This part holds a robot hand's palm rigidly ahead of its forearm. Datum: centre of the forearm plate's front face, x toward the back of the hand, y toward the thumb.

- Plate: M3 clearance holes at x ±16.5, y ±14.5 mm; a spigot 20.6 × 22.6 mm, 1.5 high, centred at x −3.
- Palm heel: centre 32 mm ahead, at x −2.6; the hand leans 12° toward its back. The heel has an 8 mm socket, 2 deep, and M3 nuts at y ±8.
- Sensor plugs of 3 × 2.8 mm pass through the heel's centre and in from the thumb side.
- Tendon tubes fill the heel face beyond y ±15.5. Within y ±10.5 they also fill everything over 6.5 mm from its mid-plane.

Sixteen tendons at 167 N draw the palm back with up to 2.7 kN. A 7 kg load hangs 88 mm ahead. Dry indoor use; 40 a year.

The tubes leave two strips at the sides of the heel and a band across its middle. The bracket follows them: a 5 mm foot, two leaning cheeks, and a 12.6 mm wide web between the cheeks at the heel.

The weakest section lies just behind the web, where the cheeks are about 23 mm wide and 5.4 mm thick, or 4.9 mm square to their lean of 24°. Compression there is 2,670 / (2 × 23 × 4.9) = 12 MPa. The hanging load adds 69 N × 62 mm / 952 mm³ = 4 MPa. The thrust also bends the cheeks, as their centre line turns at the knee, 17 mm ahead of the plate, and lies 1.4 mm outside the straight line from this section to the foot. Held at both ends, each cheek takes about half of that here: 1,335 N × 0.7 mm / 92 mm³ = 10 MPa.

With cheeks 5 mm thick at the knee, as at the foot, the centre line would lie 2.3 mm outside, and the stresses would make 46 MPa, about where solid PETG yields. So the cheeks grow inward to 7.5 mm at the knee; much more would bar the way of the foot's nuts, which come in from the side past the ends of their screws. The three stresses now make 26 MPa, which solid PETG carries with a factor of 1.7 to its yield. It is filament-printed on its edge, so that the layers run along the cheeks and bending doesn't peel them apart.

A low cone enters the palm's socket, and the foot's port takes the plate's spigot, so the screws only have to set the palm's rotation about the round cone. Hexagons sunk 1.2 mm into the foot keep its nuts from turning. A 5.5 mm port in the web and 4.5 mm holes in the cheeks pass the sensor plugs.

The model, in CadQuery:

```python
"""Wrist bracket. The rigid wrist: a foot on the front plate, two leaning cheeks and a web under the heel.

z points toward the forearm, and the plate's front face, the brief's datum, lies at z = 2.
"""

import math
import cadquery as cq

HALF = 55
PLATE_Z = 2
PORT = (-3, 0, 21, 23)  # way for the leads through bracket and plate: x, y, width, height
FOOT, FOOT_T, FOOT_SCREW, NUT_SUNK = (-23, 21, 24.5), 5, (16.5, 14.5), 1.2  # x from, x to, half height
KNEE_Z, KNEE = -15, (-13.5, 17, 23.5)
HEEL_AT, HEEL_TILT, HEEL_PAD, HEEL_PAD_T, HEEL_SCREW = (-30, -2.6), 12, (18, 30), 6, 8
CHEEK_T, HEEL_WEB = 4, 12.6
LEAD_PORT, HEEL_PILOT, CHEEK_HOLE_Z, CHEEK_HOLE_D = 5.5, 8, -12, 4.5  # port and hole pass a sensor's plug of 3 x 2.8


def polar(r, angle):
    return r * math.cos(math.radians(angle)), r * math.sin(math.radians(angle))


c, s = polar(1, HEEL_TILT)
HEEL = cq.Plane(origin=(HEEL_AT[1], 0, HEEL_AT[0]), xDir=(-c, 0, -s), normal=(s, 0, -c))  # the heel's face
HEEL_INWARD = cq.Plane(origin=(HEEL_AT[1], 0, HEEL_AT[0]), xDir=(c, 0, s), normal=(-s, 0, c))


def storey(z, size, inset=0):
    section = cq.Workplane("XY", origin=((size[0] + size[1]) / 2, 0, z))
    return section.rect(size[1] - size[0] + 8 * bool(inset), 2 * (size[2] - inset)).val()


def pad(inset=0):
    return cq.Workplane(HEEL_INWARD).rect(HEEL_PAD[0] + 16 * bool(inset), HEEL_PAD[1] - 2 * inset).val()


def loft(sections):
    return cq.Workplane(obj=cq.Solid.makeLoft(sections, True))


top = PLATE_Z - FOOT_T

# The cheeks are thickest at the knee, against bending; much more would bar the way of the foot's nuts
hollow = loft([storey(top, FOOT, 5), storey(KNEE_Z, KNEE, 7.5), pad(CHEEK_T)])
# the web between the cheeks leaves room for the tubes on both sides
hollow = hollow.cut(cq.Workplane(HEEL).rect(HEEL_WEB, 2 * KNEE[2]).extrude(-HEEL_PAD_T))

bracket = loft([storey(PLATE_Z, FOOT), storey(top, FOOT), storey(KNEE_Z, KNEE), pad()]).cut(hollow)

port = (
    cq.Workplane("XY", origin=(PORT[0], PORT[1], top))
    .rect(*PORT[2:])
    .extrude(FOOT_T)
    .edges("|Z")
    .fillet(3)
)
screws = (
    cq.Workplane("XY", origin=(0, 0, top))
    .rarray(2 * FOOT_SCREW[0], 2 * FOOT_SCREW[1], 2, 2)
    .circle(1.7)
    .extrude(FOOT_T)
)
nuts = (  # keeps the nuts from turning
    cq.Workplane("XY", origin=(0, 0, top))
    .rarray(2 * FOOT_SCREW[0], 2 * FOOT_SCREW[1], 2, 2)
    .polygon(6, 2 * 2.85 / math.cos(math.radians(30)))
    .extrude(NUT_SUNK)
)
bracket = bracket.cut(port).cut(screws).cut(nuts)

pilot = cq.Solid.makeCone(HEEL_PILOT / 2 - 0.1, HEEL_PILOT / 2 - 0.3, 1.5, HEEL.origin, HEEL.zDir)
lead_port = cq.Workplane(HEEL).workplane(offset=-HEEL_PAD_T).circle(LEAD_PORT / 2).extrude(2 * HEEL_PAD_T)
heel_screws = (
    cq.Workplane(HEEL)
    .pushPoints([(0, HEEL_SCREW), (0, -HEEL_SCREW)])
    .circle(1.7)
    .extrude(-HEEL_PAD_T)
)
bracket = bracket.union(cq.Workplane(obj=pilot)).cut(lead_port).cut(heel_screws)

# the thumb's leads pass one cheek
cheek_hole = (
    cq.Workplane("XZ", origin=(PORT[0], HALF, CHEEK_HOLE_Z))
    .circle(CHEEK_HOLE_D / 2)
    .extrude(2 * HALF)
)
bracket = bracket.cut(cheek_hole)

result = bracket
```
